When our scrubber docks, a nozzle fills it through a window in the front panel. A plastic hood behind the window catches the water. Seal the joint between the hood's mouth and the panel's flat back, so that splashes can't reach the electronics nearby.

The hood's rim is a flat face, 126 x 76 mm outside and 114 x 64 mm inside. It stands 2.8 mm from the panel, give or take what sheet metal and printing allow. Inside the mouth a rubber flap 110 x 56 mm hangs on the panel's back and must swing freely.

Mostly the seal meets only splashes. But what the hood's pipe can't take runs back out of the window, whose sill lies 6 mm above the bottom of the mouth, so the seal's lower edge can stand under water. Fitters take the panel off for repairs, and the joint must seal again afterwards. 300 a year.

The gap varies, and the panel comes off and on, so the seal must be soft and spring back. I choose closed-cell EPDM foam, which doesn't soak up water.

A 4 mm sheet squeezed into 2.8 mm loses 30% of its thickness. If the gap opens by half a millimetre, it is still pressed, and far harder than by 6 mm of water, which adds only 0.06 kPa.

But the hood's foot alone can't hold that squeeze. Even soft foam takes some 20 kPa, which is 45 N on this frame. The hood stands on a plastic foot only 4 mm thick, and about 4 N tips its mouth back by 1 mm, so the seal would open along the top. So I ask the hood's designer for an ear on each side of the mouth, with a threaded brass bush at half the mouth's height for an M4 screw through the panel. A pad round each bush stands 2.8 mm proud and sets the gap; a loose spacer would drop out when the panel comes off. The dock insert covers the panel's front to 78 mm either side of the middle, so the screws go at 84 mm. Ears 6 mm thick and 20 mm high at the screw reach that far and bend by less than 0.2 mm under their 23 N each. They widen to the rim's full 76 mm where they join it, because the hood's side wall is only 3 mm thick and would twist. Of the panel's designer I ask two 6 mm holes, with 9 mm washers under the screws' heads, so that the panel can sit 1 mm off and still be screwed on.

The frame covers the whole 6 mm rim, because a narrower one would be hard to place and easy to fold. Its opening leaves 2 mm beside the flap and 4 mm above and below. It is glued to the hood, so it stays put when the panel comes away.

The laser cuts it straight from sheet. For 300 a year a cutting die isn't needed.

CAD program (CadQuery, mm):

```python
"""Funnel gasket."""

import cadquery as cq

FUNNEL_FOAM = 4

FUNNEL_MOUTH = (57, 32, 6)

x, half, rim = FUNNEL_MOUTH

result = (
    cq.Workplane("XY")
    .rect(2 * (x + rim), 2 * (half + rim))
    .extrude(FUNNEL_FOAM)
    .edges("|Z")
    .fillet(4)
    .cut(cq.Workplane("XY").rect(2 * x, 2 * half).extrude(FUNNEL_FOAM))
)
```
